At each end of a car-carrying robot, the lifting gear stands on a sunken shelf. Between the shelf and the ledge above it an open gap would let in fingers and splashes. This part closes it.

Seen from the robot's middle (x across, y along, heights from the floor):
- The shelf's edge and the ledge's opening share one outline: x = 696 from y = 1,558 to 1,705, a corner cut to x = 636 at y = 1,765, straight across, and the same on the other side.
- Shelf top at 117, ledge underside at 167.
- The plate at y = 1,558 closes the fourth side.
- Seats on the shelf are milled afterwards. They come within 23 mm of the outline, and the cutter needs 15 mm beside them.
- It carries no load but a knock. Salt water drips on it.
- 120 a year.

The gap is 50 mm high and runs round three sides with two cut corners. Separate strips would leave upright joints to weld and seal at each corner. One strip of 3 mm S235, laser-cut and folded four times by 45 degrees, goes round in a single piece, and only its edges need welding.

Its outer face follows the common outline, so the metal lies inside it and stands fully on the shelf. That costs 3 of the 23 mm beside the milled seats and leaves 20 for the cutter. The inner bend radius equals the thickness. The strip is exactly as high as the gap, 50 mm, with plain edges.

The model, in FreeCAD:

```python
"""Apron. Closes the gap between the jack shelf and the ledge against fingers and splashes."""

import FreeCAD as App
import Part
from FreeCAD import Vector

LEDGE_Z, PLATE = 175, 8  # top of the ledge; thickness of the frame's plates
UNDER_LEDGE = LEDGE_Z - PLATE
WELL_X = 696
WELL_Y = 1765
WELL_CORNER = 60
BULKHEAD_Y = 1550
THIN = 3
SHELF_Z = 115
SHELF_SKIM = 2
SHELF_TOP = SHELF_Z + SHELF_SKIM


WELL = [(WELL_X, BULKHEAD_Y + PLATE), (WELL_X, WELL_Y - WELL_CORNER), (WELL_X - WELL_CORNER, WELL_Y)]  # right half of the common outline, with its cut corner
WELL += [(-x, y) for x, y in reversed(WELL)]


def edges_at(shape, points):
    """Upright edges that stand on the points."""
    return [e for e in shape.Edges
            if e.BoundBox.ZLength > 1
            and any(abs(e.CenterOfMass.x - p.x) < 0.01 and abs(e.CenterOfMass.y - p.y) < 0.01 for p in points)]


def strip(corners, t, r, z, height):
    """Upright folded sheet: one face follows the corners, which all turn left, the metal lies to their left, and r is the inner radius."""
    front = [Vector(x, y, z) for x, y in corners]
    ways = [(b - a).normalize() for a, b in zip(front, front[1:])]
    lefts = [Vector(-w.y, w.x, 0) for w in ways]
    back = [p + (m + n) * (t / (1 + m.dot(n))) for p, m, n in zip(front, [lefts[0], *lefts], [*lefts, lefts[-1]])]
    section = Part.Face(Part.makePolygon(front + back[::-1] + front[:1]))
    sheet = section.extrude(Vector(0, 0, height))
    sheet = sheet.makeFillet(r, edges_at(sheet, back[1:-1]))
    return sheet.makeFillet(r + t, edges_at(sheet, front[1:-1]))


apron = strip(WELL, THIN, THIN, SHELF_TOP, UNDER_LEDGE - SHELF_TOP)

result = apron
Part.show(result)
```
